- Closes one long side of a robot's equipment cabinet; removable for service.
- The opening in the profile frame is 700 mm wide and 565 mm high. Positions run from its lower left corner, seen from outside.
- M4 threads in the frame's brackets at x = 11, 350 and 689, each at heights 11 and 554. Their faces lie 2 mm behind the frame's outer face.
- A holder for the teach pendant lies flat on the frame across the upper left corner, so the panel may not stand proud there. A 10 mm hole in the holder clears the head of the panel's corner screw.
- The hook for the pendant's cable lies flat across the top edge in the same way, from x = 368 to 412 and down to height 508. Holder and hook come off before the panel does.
- The pendant's 5 mm cable passes at x = 550, height 465, in a snap-in bush made for a 12 mm hole in 2 mm sheet.
- Visible surface, touched by hands; indoors.
- 50 a year.

Both the bracket faces and the cable bush call for 2 mm sheet, and at that thickness the panel ends flush with the frame, so the pendant holder can lie across it. Aluminium keeps it near 2 kg, light enough for one person to lift off.

It stays flat, with no folds, because the frame stiffens its edge at six screws. The blank is 698 x 563 mm, which leaves a 1 mm gap all round for powder coat and for a frame slightly out of square. Corners have a 1 mm radius.

The six screw holes are 4.5 mm for M4, wide enough to take up the brackets' position. The seventh hole is the 12 mm one for the bush.

One laser program cuts everything. The edges are then broken, since hands touch them and powder coat thins on a sharp edge, and the panel is coated white.

The model, in OpenSCAD:

```openscad
/*
Side panel, seen from outside, with its back on z = 0.

x runs from the middle of the opening and y from the floor: the opening's lower left corner is at (-350, 395).
*/

$fn = 96;

CLEAR_M4 = 4.5;
BASE_H = 352;
CABINET_L = 760;
DECK_Z = 1000;
DECK_T = 10;
FLOOR_T = 5;
FOOT_PAD = [80, 90, 8];
PROFILE = 30;
FLOOR_Z = BASE_H + FOOT_PAD[2];
FRAME_Z = [FLOOR_Z + FLOOR_T, DECK_Z - DECK_T];
OPENING_L = CABINET_L - 2 * PROFILE;
OPENING_Z = [FRAME_Z[0] + PROFILE, FRAME_Z[1] - PROFILE];
PANEL_SCREW = 11;
PANEL_T = 2;
PANEL_GAP = 1;
PANEL_R = 1;
PENDANT_BUSH = [-200, 860];
PENDANT_BUSH_D = 12;

module oblong(xs, ys, radius) {
    offset(r = radius)
        offset(delta = -radius)
            translate([xs[0], ys[0]])
                square([xs[1] - xs[0], ys[1] - ys[0]]);
}

// In the corners, and in the middle of the top and bottom edges.
module panel_screws(width, zs) {
    x_screw = width / 2 - PANEL_SCREW;
    for (x = [-x_screw, 0, x_screw], y = [zs[0] + PANEL_SCREW, zs[1] - PANEL_SCREW])
        translate([x, y])
            circle(d = CLEAR_M4);
}

module side_panel() {
    x_edge = OPENING_L / 2 - PANEL_GAP;
    linear_extrude(height = PANEL_T)
        difference() {
            oblong([-x_edge, x_edge], [OPENING_Z[0] + PANEL_GAP, OPENING_Z[1] - PANEL_GAP], PANEL_R);
            panel_screws(OPENING_L, OPENING_Z);
            translate([-PENDANT_BUSH[0], PENDANT_BUSH[1]])
                circle(d = PENDANT_BUSH_D);
        }
}

side_panel();
```
